This is the case of a variable piston pump, 3,000 a year. Measured from its flange face, it ends at a port block 136 mm behind, which has a flat face of 158 mm, four M10 screws on a 64 mm radius (two in line with the flange bolts) and two 6 mm dowels, 65 mm either side of the shaft along the swashplate's axis and both 8 mm to one side of it. In front it fits an SAE B bellhousing: pilot 101.6 x 9.5 mm, M12 bolts 146 mm apart, put in from behind. It holds a 52 mm bearing cup whose back is at 10 mm, and a 35 x 6 mm shaft seal. A swashplate pivots 64 mm behind the face, on an axis 45° from the bolt line. Its two curved shells have an outside radius of 42 mm, are 17 mm wide and sit 35 mm either side of the shaft, each located by a 4 mm pin in the case. They push forward with 24 kN, 30 at peaks. Its arms reach 61.5 mm from the shaft. Two opposite drains are 3/4-16 UNF. Four 2 mm rivets hold a nameplate beside one of them. Oil inside reaches 80 °C and 2 bar.

The case holds little pressure, but it must carry 24 kN and keep bearing and pivot true. I choose grey iron, sand cast round a core, because it grows with temperature much as the steel bearing cup does.

The shell seats are cut into solid saddles that stand directly on the flange, so the thrust doesn't bend a thin floor. The 52 mm bearing bore fits between the shells, which start 26.5 mm from the shaft. Seal bore, bearing seat and pilot share one axis, with the bearing seat held to 0.03 mm from the pilot.

Measured square to the shaft, walls are 7.5 mm, and 5.5 mm where the body is flattened behind the ears to let the M12 bolts in. Where that flat slopes outward, the iron is 4.8 mm thick. The backs of the ears are faced for washers. Screw bosses stand inside the wall, and the O-ring groove runs outside them. Two cored grooves beside the bearing bring oil to the seal and leave room for a puller behind the cup. The drains have raised bosses with spot faces.

The part in build123d (millimetres):

```python
"""Housing."""

from functools import cache
from math import acos, cos, degrees, hypot, radians, sin, tan
from build123d import *

CUT, KEEP = Mode.SUBTRACT, Mode.INTERSECT
BASE = (Align.CENTER, Align.CENTER, Align.MIN)
DRAFT = 1.5


def polar(radius, angle):
    return radius * cos(radians(angle)), radius * sin(radians(angle))


def corners(x, y):
    return [(x, y), (-x, y), (-x, -y), (x, -y)]


PILOT_D = 101.6
PILOT_H = 9.5
RECESS_D = 87
RECESS_Z = -6.5
BOLT_SPAN, BOLT_D = 146, 14.3
FLANGE_T, FLANGE_R, EAR_R, EAR_ARC, EAR_CORNER = 14, 63, 87.5, 10, 8
FLANGE_TURN = 45
BOLT_SEAT_X, BOLT_SEAT_Z, BOLT_SEAT_D, BOLT_SEAT_H = 100, 12.5, 80, 6  # the back of each ear is faced for its washer
BOLT_ROOM_X, BOLT_ROOM_Z, BOLT_ROOM_WALL = 62, 45, 5.5  # the body is flattened for the head of an M12 x 35 bolt
BODY_R, FLAT, SIDE, WALL = 74.5, 67, 65, 7.5
DOME = [(12, 49, 52), (32, 62, 69.5), (52, 69, 78.5), (72, 74, 84), (92, 79, 88)]  # oval sections: z, radii along X and Y
RIM_R, RIM_Z, JOINT_Z = 79, 126, 136
CHEEK, CHEEK_Z, CHEEK_W = 73, 72, 40
TABLE = [(20, 31), (-24, 31), (-38, 45), (-38, RIM_Z + 4), (20, RIM_Z + 4)]  # the flat that carries nameplate and drain: x, z
DRAIN_Z, DRAIN_SEAT, DRAIN_BOSS_D = 90.5, 73.5, 33
DRAIN_D = 19.05
DRAIN_SPOT_D = 30
DRAIN_SEAL_D, DRAIN_SEAL_H, DRAIN_CONE = 20.6, 2.5, 15  # its O-ring seat
RIB_W, RIB_TOP = 26, 72
PLATE_X = -5.5
PLATE_Z = 56
RIVETS, RIVET_D, RIVET_L = corners(22.5, 14.5), 2, 4
FLOOR_Z, SADDLE_Z, THROAT_D = 25, 34, 30
OIL_WAY_W, OIL_WAY_L = 10, 58  # two cored grooves lead oil to the seal, and a puller behind the front cup
SCREW_R, SCREW_BOSS_R, SCREW_THREAD = 64, 9.5, 22
DOWELS = [(65, 8), (-65, 8)]
DOWEL_D = 6
DOWEL_L = 12
CASE_RING = 146
GROOVE_W = 2.5
GROOVE_H = 1.55
SEAL_D = 35
SEAL_Z = -2.4
SEAL_W = 6
CLIP_GROOVE = 1.6
SEAL_LEAD, LEAD_IN = (0.3, 1.2), 0.5  # at the mouths of the seal's bore and of other close bores
FRONT_BEARING, FRONT_Z = (25, 52, 16.25, 15, 13), 10
FRONT_SEAT_D = FRONT_BEARING[1] - 0.03
FRONT_CAGE_D = 46
CAGE_H = 3
FRONT_LEAD = 3
PIVOT_Z = 64
CRADLE_R = 40
SHELL_T = 2
SHELL_X = 35
SHELL_PIN_D = 4
SHELL_PIN_L = 10
PIN_PROUD = 1.5
JOURNAL_X = (25, 43.5)
SEAT_END_R = 10
SEAT_R, SHELL_PIN_Z = CRADLE_R + SHELL_T, PIVOT_Z - CRADLE_R + PIN_PROUD - SHELL_PIN_L
SCREWS = [polar(SCREW_R, FLANGE_TURN + 90 * k) for k in range(4)]


def trace(outline):
    for a, b in zip(outline, outline[1:]):
        RadiusArc(a[:2], b[:2], b[2]) if len(b) > 2 else Line(a[:2], b[:2])


def turned(outline, mode=Mode.ADD):
    """Revolves all that lies between the outline and the Z axis."""
    with BuildSketch(Plane.XZ, mode=Mode.PRIVATE) as section:
        with BuildLine():
            trace([(0, outline[0][1]), *outline, (0, outline[-1][1]), (0, outline[0][1])])
        make_face()
    revolve(section.sketch, Axis.Z, mode=mode)


def mirrored(quarter):
    with BuildSketch(mode=Mode.PRIVATE) as whole:
        with BuildLine():
            trace(quarter)
            mirror(about=Plane.YZ)
            mirror(about=Plane.XZ)
        make_face()
    return whole.sketch


def round_bar(d, z0, z1, mode=Mode.ADD):
    with Locations((0, 0, z0)):
        Cylinder(d / 2, z1 - z0, align=BASE, mode=mode)


def holes(mouths, along, d, depth, thread=0, thread_depth=0):
    """Holes along one way; a tapped length is drawn at the thread's size."""
    with Locations(*[Plane(mouth, z_dir=along) for mouth in mouths]):
        Cylinder(d / 2, depth, align=BASE, mode=CUT)
        if thread:
            Cylinder(thread / 2, thread_depth, align=BASE, mode=CUT)


def tapped(mouths, along, d, pitch, depth):
    holes(mouths, along, d - pitch, depth + 3.5 * pitch, d, depth)


def cones(mouths, along, d, narrowing, depth):
    """Tapered mouths that close to d; narrowing is on the radius."""
    with Locations(*[Plane(mouth, z_dir=along) for mouth in mouths]):
        Cone(d / 2 + narrowing, d / 2, depth, align=BASE, mode=CUT)


def lead_in(mouths, along, d, depth=2 * LEAD_IN):
    cones(mouths, along, d, depth * tan(radians(30)), depth)


def oval(ear=EAR_R):
    """Outline of a two-bolt flange, its ears along X."""
    lean = EAR_ARC + degrees(acos((FLANGE_R - EAR_CORNER) / (ear - EAR_CORNER)))
    corner = Vector(polar(ear - EAR_CORNER, EAR_ARC)) + Vector(polar(EAR_CORNER, lean))
    return mirrored([(ear, 0), (*polar(ear, EAR_ARC), -ear), (corner.X, corner.Y, -EAR_CORNER), polar(FLANGE_R, lean), (0, FLANGE_R, -FLANGE_R)])


def drafted(outline, z0, z1):
    """A flange of the housing whose faces lean in from the parting, Y = 0."""
    lean = RIM_R * tan(radians(1.1))
    with BuildPart(mode=Mode.PRIVATE) as flange:
        extrude(outline.moved(Pos(Z=z0)), z1 - z0, dir=(0, 0, 1))
        with BuildSketch(Plane.YZ):
            Polygon((0, z0), (RIM_R, z0 + lean), (RIM_R, z1 - lean), (0, z1), (-RIM_R, z1 - lean), (-RIM_R, z0 + lean), align=None)
        extrude(amount=2 * EAR_R, both=True, mode=KEEP)
    return flange.part


def bell(inset, z0, z1):
    """The housing's body between two planes: a drum with two pairs of flats, domed toward the flange."""
    with BuildPart(mode=Mode.PRIVATE) as dome:
        for z, a, b in DOME:
            with BuildSketch(Plane.XY.offset(z)):
                Ellipse(b - inset, a - inset, rotation=90)
        loft()
        round_bar(3 * BODY_R, z, z1 + 1)
    with BuildPart(mode=Mode.PRIVATE) as body:
        with BuildSketch(Plane.XY.offset(z0)) as drum:
            Circle(BODY_R - inset)
            Rectangle(4 * BODY_R, 2 * (FLAT - inset), mode=KEEP)
            Rectangle(2 * (SIDE - inset), 4 * BODY_R, rotation=FLANGE_TURN, mode=KEEP)
            fillet([v for v in drum.vertices() if abs(v.Y) > 1], 10)
        extrude(amount=z1 - z0)
        add(dome.part, mode=KEEP)
        if not inset:
            fillet([e for e in body.faces().filter_by(GeomType.BSPLINE).edges() if e.bounding_box().min.Z > z0 + 5], 8)
    return body.part


def bolt_room(inset=0):
    """Flattens the body behind both ears of the flange."""
    x = BOLT_ROOM_X - inset
    side = [(x, 0), (x, BOLT_ROOM_Z), (x + 20, BOLT_ROOM_Z + 35), (x + 20, 2 * JOINT_Z)]
    with BuildSketch(Plane.XZ, mode=Mode.PRIVATE) as window:
        Polygon(*side, *[(-x, z) for x, z in side[::-1]], align=None)
    extrude(window.sketch, RIM_R, both=True, taper=DRAFT, mode=KEEP)


@cache
def housing_outside():
    """The casting's skin, with stock on the flange and the joint face."""
    with BuildPart(mode=Mode.PRIVATE) as half:
        # Cheek over the cradle
        for height, inset in ((0, -1.5), (FLAT - 10, 0), (FLAT - 0.5, 7)):
            with BuildSketch(Plane((0, height, CHEEK_Z), x_dir=(1, 0, 0), z_dir=(0, 1, 0))):
                tip, width = BODY_R - 1.5 - height * tan(radians(DRAFT)), CHEEK_W / 2 - inset
                Polygon((0, -width - 12), (tip - 6, -width), (tip, 8 - width), (tip, width - 8), (tip - 6, width), (0, width + 12), align=None)
        loft(ruled=True)
        split(bisect_by=Plane(polar(CHEEK, FLANGE_TURN), z_dir=polar(-1, FLANGE_TURN)))
        split(bisect_by=Plane.YZ.offset(DRAIN_BOSS_D / 2 + 4))
        fillet(half.edges().filter_by(lambda e: e.bounding_box().max.Y > 1), 2)
        # Drain boss, and the rib that takes a screw of the port block
        with Locations(Plane((0, FLAT - 1, DRAIN_Z), z_dir=(0, 1, 0))):
            Cone(DRAIN_BOSS_D / 2 + 0.5, DRAIN_BOSS_D / 2, DRAIN_SEAT - FLAT + 2.6, align=BASE)
        with BuildSketch(Plane.XY.offset(DRAIN_Z)) as rib:
            with Locations((0, FLAT - 1)):
                Trapezoid(RIB_W + 3, RIB_TOP - FLAT + 1, 75, align=(Align.CENTER, Align.MIN))
            fillet(rib.vertices().group_by(Axis.Y)[-1], 3)
        extrude(amount=RIM_Z + 3 - DRAIN_Z)
    with BuildPart(mode=Mode.PRIVATE) as table:
        with BuildSketch(Plane.XZ.offset(-FLAT)) as top:
            Polygon(*TABLE[::-1], align=None)
            fillet(top.vertices().sort_by(Axis.Y)[:3], 6)
        extrude(amount=14, taper=-30)
        fillet(table.edges().group_by(Axis.Y)[-1], 4)
        split(bisect_by=Plane.XY.offset(RIM_Z + 2), keep=Keep.BOTTOM)
    with BuildPart(mode=Mode.PRIVATE) as outside:
        add(bell(0, FLANGE_T - 3, RIM_Z + 4))
        for side in (table.part, half.part):
            add([side, side.rotate(Axis.Z, 180)])
        bolt_room()
        add(drafted(oval(), -3.5, FLANGE_T))
        fillet(outside.edges().filter_by(GeomType.BSPLINE).filter_by(lambda e: e.bounding_box().max.Z < FLANGE_T + 1), 4)
        add(drafted(Face(Wire.make_circle(RIM_R)), RIM_Z - 1, JOINT_Z + 3.5))
        at_rim = outside.edges().filter_by(lambda e: RIM_Z - 2 < e.bounding_box().min.Z and e.bounding_box().max.Z < RIM_Z + 1)
        fillet(at_rim.filter_by(lambda e: hypot((e @ 0.5).X, (e @ 0.5).Y) < BODY_R + 0.5), 2.5)
    return outside.part


@cache
def housing_room():
    with BuildPart(mode=Mode.PRIVATE) as room:
        add(bell(WALL, FLOOR_Z, JOINT_Z + 10))
        bolt_room(BOLT_ROOM_WALL)
        # Saddles for the cradle, and the oil ways beside the front bearing
        with PolarLocations(JOURNAL_X[0], 2, FLANGE_TURN):
            Box(BODY_R, BODY_R, SADDLE_Z, align=(Align.MIN, Align.CENTER, Align.MIN), mode=CUT)
        with BuildSketch(Plane.XY.offset(FRONT_Z - CAGE_H)):
            SlotOverall(OIL_WAY_L, OIL_WAY_W, rotation=-FLANGE_TURN / 2)
        extrude(amount=FLOOR_Z)
        with PolarLocations(SCREW_R, 4):
            with Locations((0, 0, JOINT_Z - SCREW_THREAD - 5)):
                Cylinder(SCREW_BOSS_R, 50, align=BASE, mode=CUT)
                Sphere(SCREW_BOSS_R, mode=CUT)
    return room.part


def cradle_trough(stock=0):
    """Both cradle seats, in line across the housing's floor."""
    with BuildPart(mode=Mode.PRIVATE) as trough:
        with Locations(Plane((0, 0, PIVOT_Z), z_dir=polar(1, FLANGE_TURN))):
            Cylinder(SEAT_R - stock, 2 * (JOURNAL_X[1] + SEAT_END_R - stock))
        fillet(trough.edges().filter_by(GeomType.CIRCLE), SEAT_END_R - stock)
        split(bisect_by=Plane.XY.offset(SADDLE_Z), keep=Keep.BOTTOM)
    return trough.part


def in_housing(x, y):
    """Turns a place given with X along the swashplate's axis into the housing's frame, whose X runs through the ears."""
    return tuple(Vector(x, y).rotate(Axis.Z, FLANGE_TURN))[:2]


with BuildPart() as housing:
    add(housing_outside())
    split(bisect_by=Plane.XY)
    split(bisect_by=Plane.XY.offset(JOINT_Z), keep=Keep.BOTTOM)
    turned([(PILOT_D / 2 - 1, -PILOT_H), (PILOT_D / 2, 1 - PILOT_H), (PILOT_D / 2, 0)])
    add([housing_room(), cradle_trough()], mode=CUT)
    # Recess, seal bore with its ring groove, and bearing seat
    round_bar(RECESS_D, -PILOT_H, RECESS_Z, CUT)
    round_bar(SEAL_D, RECESS_Z, SEAL_Z + SEAL_W, CUT)
    round_bar(SEAL_D + 2, SEAL_Z - CLIP_GROOVE, SEAL_Z, CUT)
    cones([(0, 0, RECESS_Z)], (0, 0, 1), SEAL_D, *SEAL_LEAD)
    round_bar(THROAT_D, 0, FRONT_Z, CUT)
    round_bar(FRONT_CAGE_D, FRONT_Z - CAGE_H, FRONT_Z, CUT)
    round_bar(FRONT_SEAT_D, FRONT_Z, FLOOR_Z + 1, CUT)
    lead_in([(0, 0, FLOOR_Z)], (0, 0, -1), FRONT_SEAT_D, FRONT_LEAD)
    holes([(s * BOLT_SPAN / 2, 0, 0) for s in (1, -1)], (0, 0, 1), BOLT_D, FLANGE_T)
    holes([(s * BOLT_SEAT_X, 0, BOLT_SEAT_Z) for s in (1, -1)], (0, 0, 1), BOLT_SEAT_D, BOLT_SEAT_H)
    # Joint face
    with BuildSketch(Plane.XY.offset(JOINT_Z)):
        Circle(CASE_RING / 2 + GROOVE_W)
        Circle(CASE_RING / 2, mode=CUT)
    extrude(amount=-GROOVE_H, mode=CUT)
    tapped([(*in_housing(*p), JOINT_Z) for p in SCREWS], (0, 0, -1), 10, 1.5, SCREW_THREAD - 2)
    holes([(*in_housing(*p), JOINT_Z) for p in DOWELS], (0, 0, -1), DOWEL_D, DOWEL_L / 2)
    holes([(*in_housing(s * SHELL_X, 0), SHELL_PIN_Z) for s in (1, -1)], (0, 0, 1), SHELL_PIN_D, SHELL_PIN_L)
    # Drains and nameplate
    for s in (1, -1):
        holes([(0, s * DRAIN_SEAT, DRAIN_Z)], (0, s, 0), DRAIN_SPOT_D, 2)
        narrowing = DRAIN_SEAL_H * tan(radians(DRAIN_CONE))
        cones([(0, s * DRAIN_SEAT, DRAIN_Z)], (0, -s, 0), DRAIN_SEAL_D - 2 * narrowing, narrowing, DRAIN_SEAL_H)
        holes([(0, s * DRAIN_SEAT, DRAIN_Z)], (0, -s, 0), DRAIN_D, DRAIN_SEAT - FLAT + WALL + 1)
    holes([(PLATE_X + x, FLAT, PLATE_Z + z) for x, z in RIVETS], (0, -1, 0), RIVET_D, RIVET_L + 0.5)

result = housing.part
```
